This bracket joins a thruster to the side plate of an underwater robot and must come off from outside with the thruster still on it. Six a year are needed. Datum is the middle of the floor of a pocket in the plate, x toward the bow, z outward. The pocket is 46 long, 31 wide and 12 deep; a groove of the same depth, 15 wide, crosses it and joins two M4 inserts at x 32, y 23.5 and x −36.5, y −19. The thruster's foot is 28 by 30, with four M3 threads 6 deep on a 19 square centred 12 above the datum, and its nose turns 8° outward. Its shaft runs 50.5 above the foot. The duct is 97 across, with slim cones ahead and behind; it runs from x −20 to 24 before the 8° turn, which brings its outer rim aft to x −33. It pushes with up to 51 N along x, under water at 500 m.

The duct hides everything beneath it, so the fixing screws have to stand beside the two cones, where a key reaches them. A bar 14 wide and 7 thick runs diagonally under the body and ends in an ear at each insert.

The thrust acts 62.5 mm above the pocket floor and tips the body over one of the two corners beside the bar. The nearer one lies 36 mm along x from the line through the screws: 51 × 62.5 / 36 = 89 N of pull on both M4 screws together. The longer ear's screw stands 18 mm out from the body, so even if it took all of that, the ear's root would see 89 × 18 / (14 × 7² / 6) = 14 MPa, a third of what printed PA12 bears. Printing gives the slanted top and the skew bar in one piece without fixtures.

The body is 43 by 30 mm, with corners rounded to suit the pocket, and its top rises from 9 to 15 mm for the 8° turn. Four M3 screws come up from below, in counterbores square to the slanted face that leave 7 mm under their heads. They are tightened before the bracket goes into its pocket.

The part in FreeCAD (millimetres):

```python
"""Surge bracket."""

import FreeCAD as App
import Part
from FreeCAD import Vector
from math import radians, tan

FOOT_SQUARE = 19
BRACKET_W = 30
SURGE = (12, -8, -21, 22, [(32, 23.5), (-36.5, -19)])  # screwed from outside by two ears, which lie beside the nose and the tail cone
SURGE_BAR = (14, 7)  # width and thickness of the bar that carries the ears
CLEAR = {3: 3.4, 4: 4.5}
SINK = {3: 6.5}
BOTH = (-1, 1)

height, tilt, start, end, screws = SURGE


def slot(a, b, width):
    along = (b - a).normalize() * (width / 2)
    side = Vector(-along.y, along.x, 0)
    outline = [
        Part.LineSegment(a + side, b + side),
        Part.Arc(b + side, b + along, b - side),
        Part.LineSegment(b - side, a - side),
        Part.Arc(a - side, a - along, a + side),
    ]
    return Part.Face(Part.Wire([g.toShape() for g in outline]))


def surge_bolts():
    return [Part.makeCylinder(CLEAR[4] / 2, SURGE_BAR[1] + 2, Vector(x, y, -1)) for x, y in screws]


FOOT_HOLES = [(a * FOOT_SQUARE / 2, b * FOOT_SQUARE / 2) for a in BOTH for b in BOTH]  # M3 on a 19 mm square, as on the T200


def foot_bolts():
    frame = App.Placement(Vector(0, 0, height), App.Rotation(Vector(0, 1, 0), tilt))
    bores = []
    for x, y in FOOT_HOLES:
        bores.append(Part.makeCylinder(SINK[3] / 2, 63, Vector(x, y, -70)))
        bores.append(Part.makeCylinder(CLEAR[3] / 2, 71, Vector(x, y, -70)))
    return [b.transformed(frame.toMatrix()) for b in bores]


slope = tan(radians(tilt))
profile = [(start, 0), (end, 0), (end, height - end * slope), (start, height - start * slope), (start, 0)]
side_face = Part.Face(Part.makePolygon([Vector(x, -BRACKET_W / 2, z) for x, z in profile]))
bracket = side_face.extrude(Vector(0, BRACKET_W, 0))
upright = [e for e in bracket.Edges if e.BoundBox.XLength < 0.01 and e.BoundBox.YLength < 0.01]
bracket = bracket.makeFillet(4.5, upright)

ears = [Vector(x, y, 0) for x, y in screws]
surge_bar = slot(ears[0], ears[1], SURGE_BAR[0]).extrude(Vector(0, 0, SURGE_BAR[1]))
bracket = bracket.fuse(surge_bar).removeSplitter()

for bore in foot_bolts() + surge_bolts():
    bracket = bracket.cut(bore)

result = bracket
Part.show(result)
```
